A robot turns 185° each way on its base. Its wires cross the joint in a ribbon cable that stands on edge and coils round a turning drum. This part holds the coil from outside and below, and anchors its outer end.

Datum: the turning axis, and the faces of two posts.
- Posts: 6 mm across, M3, facing down, 53 mm to each side of the axis.
- Drum: 21 mm radius, ending 11.2 mm below the post faces.
- Ribbon: 11.4 mm wide, 0.65 mm thick, 495 mm long between its anchors. It must neither pull tight on the drum nor press out flat at either end of the turn.
- Seen from above, the ribbon winds outward anticlockwise and leaves at 216°, counted the same way from one post. Its two round leads, 3 and 2.4 mm thick, must be tied down nearby.
- Turning parts pass 0.8 mm above the post faces; a fixed cover lies 14 mm below them.
- 3,000 a year.

The ribbon's length fixes the radius. Inside a wall of 42 mm radius it lies flat after about 495 / (2π × 41.3) = 1.9 turns, and on the drum it is tight at about 3.5. Wound to 2.7 turns at mid travel, it works between 2.2 and 3.2 and touches neither limit.

The part is a shallow cup, moulded in PC-ABS with 1.5 mm walls. It is 11.7 mm deep inside for the 11.4 mm ribbon, and its underside clears the cover by 0.8 mm.

The ribbon is anchored without clamp or glue: it weaves through three slots in the wall, 9 mm apart. They are open at the top, so it drops in from above, and their sides lean 3° where the mould's halves shut on each other.

Two ears, 2 mm thick, reach out to the posts. A third has two small eyes for a cable tie, so a pull on the leads stops there and not at the ribbon.

The model, in CadQuery:

```python
"""Coil tray. It hangs under the turning parts on two cast posts, and carries the coiled ribbon.

The turning axis is z, the posts' faces lie at z = 18, and angles count from the post on +x.
"""

import math
import cadquery as cq

SHUT_OFF = 3  # the lean of an edge at which a mould's halves shut on each other
MOTOR_LEAD_D = 2.4
LINK_LEAD_D = 3
COIL_EXIT = 216
FENCE_R = 42
COIL_WALL = 1.5
WEAVE_W = 3
WEAVE_PITCH = 9
TRAY_Z, TRAY_TOP, TRAY_EAR_T, TRAY_EAR_W, TRAY_SCREW_X, TRAY_TIE_R, TRAY_TIE_ANGLE = 4.8, 18, 2, 10, 53, 51, 243
TRAY_FLOOR, TRAY_CORNER_R = TRAY_Z + COIL_WALL, COIL_WALL / 2


def tan(degrees):
    return math.tan(math.radians(degrees))


def peg(start, way, d, length, angle=0):
    """A round boss or core pin of diameter d at its start, narrowing by the angle."""
    cone = cq.Solid.makeCone(d / 2, d / 2 - length * tan(angle), length, cq.Vector(*start), cq.Vector(*way))
    return cq.Workplane(obj=cone)


TRAY_SCREWS = [(side * TRAY_SCREW_X, 0) for side in (-1, 1)]
FENCE_SLOTS = [COIL_EXIT - k * math.degrees(WEAVE_PITCH / FENCE_R) for k in (2, 1, 0)]


def weave_slots(r, root, height, angles, lean=1):
    """Slots through a round wall, from their root to its free edge."""
    w0 = WEAVE_W / 2
    w1 = w0 + height * tan(lean)
    slot = (
        cq.Workplane("YZ", origin=(r - 2 * COIL_WALL, 0, 0))
        .polyline([(-w0, root), (w0, root), (w1, root + height), (-w1, root + height)])
        .close()
        .extrude(4 * COIL_WALL)
    )
    return [slot.rotate((0, 0, 0), (0, 0, 1), angle) for angle in angles]


TRAY_TIE_W = LINK_LEAD_D + MOTOR_LEAD_D + 0.2


def coil_tray_skin():
    """A cup with two ears for its screws, and a third with two eyes for the tie."""
    ear_x = TRAY_SCREW_X - TRAY_EAR_W
    ears = (
        cq.Workplane("XY", origin=(0, 0, TRAY_TOP - TRAY_EAR_T))
        .pushPoints([(-ear_x, 0), (ear_x, 0)])
        .slot2D(3 * TRAY_EAR_W, TRAY_EAR_W)
        .pushPoints(TRAY_SCREWS)
        .circle(1.7)
        .extrude(TRAY_EAR_T)
    )
    tie_outline = (
        cq.Sketch()
        .rect(2 * (TRAY_TIE_R - FENCE_R + 1), TRAY_EAR_W)
        .vertices()
        .fillet(2)
        .reset()
        .rarray(TRAY_TIE_W + 1.4, 1, 2, 1)
        .rect(1.8, 3.2, mode="s")
    )
    tie_ear = (
        cq.Workplane("XY", origin=(TRAY_TIE_R, 0, TRAY_TOP - TRAY_EAR_T))
        .placeSketch(tie_outline)
        .extrude(TRAY_EAR_T)
        .rotate((0, 0, 0), (0, 0, 1), TRAY_TIE_ANGLE)
    )
    return (
        peg((0, 0, TRAY_TOP), (0, 0, -1), 2 * (FENCE_R + COIL_WALL + 0.2), TRAY_TOP - TRAY_Z, 1)
        .faces("<Z")
        .edges()
        .fillet(TRAY_CORNER_R + COIL_WALL)
        .union(ears)
        .union(tie_ear)
    )


def fence_slots():
    return weave_slots(FENCE_R, TRAY_FLOOR, TRAY_TOP - TRAY_FLOOR, FENCE_SLOTS, SHUT_OFF)


core = (
    peg((0, 0, TRAY_FLOOR), (0, 0, 1), 2 * FENCE_R, TRAY_TOP - TRAY_FLOOR, -1)
    .faces("<Z")
    .edges()
    .fillet(TRAY_CORNER_R)
)
tray = coil_tray_skin().cut(core)
for slot in fence_slots():
    tray = tray.cut(slot)

result = tray
```
